- Crank that works a humanoid robot's foot: a drive in the shank turns it, and it pushes a rod to the heel.
- Datum: drive axis, z = 0 at the drive's mounting face, x along the crank.
- Drive output: 50 mm flange with its face at z = 7.5, to be seated 1.5 mm deep. Six M5 threads on 32 mm; a 4 mm pin 16 mm out along x.
- Shank wall: reaches up to z = 5.
- Rod joint: a ball 22 mm wide with 10 mm necks and a 6 mm bore, 65 mm from the axis. On half the cranks it sits on the drive's side, with its near face at z = 6; on the others on the far side, from z = 14. The far-side rods are 252 mm long and lean toward the drive's side, from z = 25 at the crank to z = -3 at the heel.
- End stop: a 12 mm collar 38 mm from the axis, z = 5 to 9, which the crank's flank has to meet.
- Peak torque 80 N m; rod force up to about 1.95 kN, push and pull.
- 2,000 a year, four in each robot.

One crank has to take its rod on either face. The eye is therefore a boss from z = 6 to 14 with an M6 thread right through, and the ball's screw can enter from both sides.

The rest is a flat plate 6.5 mm thick, milled from 7075-T6 and tumbled. It clears the shank's wall by 1 mm. The 54 mm hub leaves 5 mm to the stop collar, which meets only the narrower neck. The M5 screws are countersunk into the 5 mm above the flange.

The neck is 20 mm wide and is the weakest place, 23 mm from the ball. Torque gives 80 / 0.065 = 1,231 N across the crank, hence 65 MPa of bending. When the rod pulls at a slant, about 1.5 kN more acts along the crank, 15.75 mm off the plate's middle. That adds 168 MPa flatwise and 12 MPa direct. The far-side rod also leans 28 mm in its 252 mm, so 217 N of its 1.95 kN act square to the plate, 23 mm from the neck: 35 MPa more flatwise. The sum is 280 MPa.

The 1,231 N act 15.75 mm off the plate's middle too, and twist the neck with 19.4 N m: 86 MPa of shear. This peaks in the middle of the faces and the 280 MPa at their edges. Even if both fell on one spot, they would equal 317 MPa, just under two thirds of the 500 MPa or so that 7075-T6 yields at.

The part in OpenSCAD (millimetres):

```openscad
// Ankle crank.

$fn = 144;
eps = 0.01;

PILOT_LEAD = 0.3;
CLEARANCE = 5.5;  // M5, ISO 273
SUNK_HEAD = 2.24;  // ISO 10642, in diameters

// The drive's output
flange = 50;
plate = 5;  // the link's wall that it bolts to
pilot = 1.5;  // how deep the flange sits in the next link
stand = plate + 1 + pilot;
output_d = 5;
output_circle = 32;
dowel = 4;

// The link's wall above the flange
thick = 5;
bore = 13;

ANKLE_CRANK = 65;
BALL_BORE = 6;
CRANK_FACES = [stand - pilot, stand - pilot + 8];  // at the eye

function polar(radius, angle, about = [0, 0]) = about + radius * [cos(angle), sin(angle)];

// The angle at which a belt leaves circle a for circle b.
function normal(a, b) =
    let (way = [b[0] - a[0], b[1] - a[1]])
    atan2(way[1], way[0]) - acos((a[2] - b[2]) / norm(way));

// A sketch like a belt laid anticlockwise round circles [u, v, radius]; a negative radius presses it in.
module belt(circles) {
    n = len(circles);
    normals = [for (k = [0:n - 1]) normal(circles[k], circles[(k + 1) % n])];
    polygon([
        for (k = [0:n - 1])
            let (
                c = circles[k],
                start = normals[(k + n - 1) % n],
                turn = ((normals[k] - start) % 360 + 360) % 360 - (c[2] < 0 ? 360 : 0),
                steps = ceil(abs(turn) / 360 * $fn)
            )
            for (i = [0:steps]) polar(c[2], start + turn * i / steps, [c[0], c[1]])
    ]);
}

// A bore with a lead-in, sunk upwards from z = 0.
module seat(d, depth, lead) {
    translate([0, 0, -eps]) {
        cylinder(d = d, h = depth + eps);
        cylinder(r1 = d / 2 + lead + eps, r2 = d / 2, h = lead + eps);
    }
}

// A countersunk clearance hole, sunk downwards from z = 0.
module clear(grip) {
    mouth = SUNK_HEAD * output_d + 0.04;
    sink = (mouth - CLEARANCE) / 2;
    translate([0, 0, -grip - eps])
        cylinder(d = CLEARANCE, h = grip + 2 * eps);
    translate([0, 0, -sink])
        cylinder(d1 = CLEARANCE, d2 = mouth + 2 * eps, h = sink + eps);
}

module output_cut() {
    translate([0, 0, stand - pilot])
        seat(flange, pilot, PILOT_LEAD);
    translate([0, 0, stand - eps]) {
        cylinder(d = bore, h = thick + 2 * eps);
        translate([output_circle / 2, 0, 0])
            cylinder(d = dowel, h = thick + 2 * eps);
    }
    for (k = [0:5])
        rotate([0, 0, 30 + 60 * k])
            translate([output_circle / 2, 0, stand + thick])
                clear(thick);
}

module crank() {
    difference() {
        union() {
            translate([0, 0, CRANK_FACES[0]])
                linear_extrude(height = stand + thick - CRANK_FACES[0])
                    belt([[0, 0, 27], [42, -23, -13], [ANKLE_CRANK, 0, 9], [42, 23, -13]]);
            translate([ANKLE_CRANK, 0, CRANK_FACES[0]])
                cylinder(d = 13, h = CRANK_FACES[1] - CRANK_FACES[0]);
        }
        output_cut();
        translate([ANKLE_CRANK, 0, CRANK_FACES[0] - eps])
            cylinder(d = BALL_BORE, h = CRANK_FACES[1] - CRANK_FACES[0] + 2 * eps);  // M6
    }
}

crank();
```
